In the power tray of a 44 V vehicle, the main fuse feeds two contactors and a precharge module. Connect their terminals.

- Four M6 terminals stand in one line and at one height. From the fuse they are at 0, 50, 102 and 148 mm.
- Each screw is M6 × 12 with a captive washer, 14 mm across and 1.5 mm thick. The threads are 12 mm deep.
- Current: 100 A, limited by the fuse.
- A parallel row of terminals, up to 15 mm across, lies 22 mm to one side and is switched separately. Keep at least 4 mm of air to it.
- The vehicle shakes, and the joints must stay good for years in dusty air.
- 100 a year.

Four terminals in line at one height need only a flat bar. It is laser cut from 3 mm copper and tinned, so that the joints don't oxidise.

At 18 mm wide it supports the whole 14 mm washer. Its edge is 9 mm from the line of terminals and the next row's begins at 22 − 7.5 = 14.5 mm, which leaves 5.5 mm of air.

The full section is 54 mm². At a hole it is (18 − 6.6) × 3 = 34 mm², so 100 A gives 2.9 A/mm² at the narrowest place, and the bar stays cool. With washer and bar under its head, the screw still has 7.5 mm in the thread.

The holes are 6.6 mm, which takes up small errors in where the four units sit. The bar reaches 9 mm past the outer terminals, 166 mm in all, with corners rounded by 4 mm.

The part in FreeCAD (millimetres):

```python
"""Busbar. y counts from the vehicle's drive axle: the fuse's terminal, the brief's 0, is at y = -318, and the others follow towards +y."""

import FreeCAD as App
import Part
from FreeCAD import Vector

CLEAR = {3: 3.4, 4: 4.5, 5: 5.5, 6: 6.6, 8: 9}
SHEET = 3
FUSE_Y = -350
FUSE_SPAN = 64
CONTACTOR_YS = (-268, -216)
PRECHARGE_Y = -170
BUS_YS = (FUSE_Y + FUSE_SPAN / 2, *CONTACTOR_YS, PRECHARGE_Y)


def carrier(xs, ys, t, *patterns):
    p = Part.makeBox(xs[1] - xs[0], ys[1] - ys[0], t, Vector(xs[0], ys[0], 0))
    p = p.makeFillet(4, [e for e in p.Edges if e.BoundBox.ZLength > t / 2])
    for points, d in patterns:
        p = p.cut([Part.makeCylinder(d / 2, t + 2, Vector(x, y, -1)) for x, y in points])
    return p


result = carrier((-9, 9), (BUS_YS[0] - 9, BUS_YS[-1] + 9), SHEET, ([(0, y) for y in BUS_YS], CLEAR[6]))
Part.show(result)
```
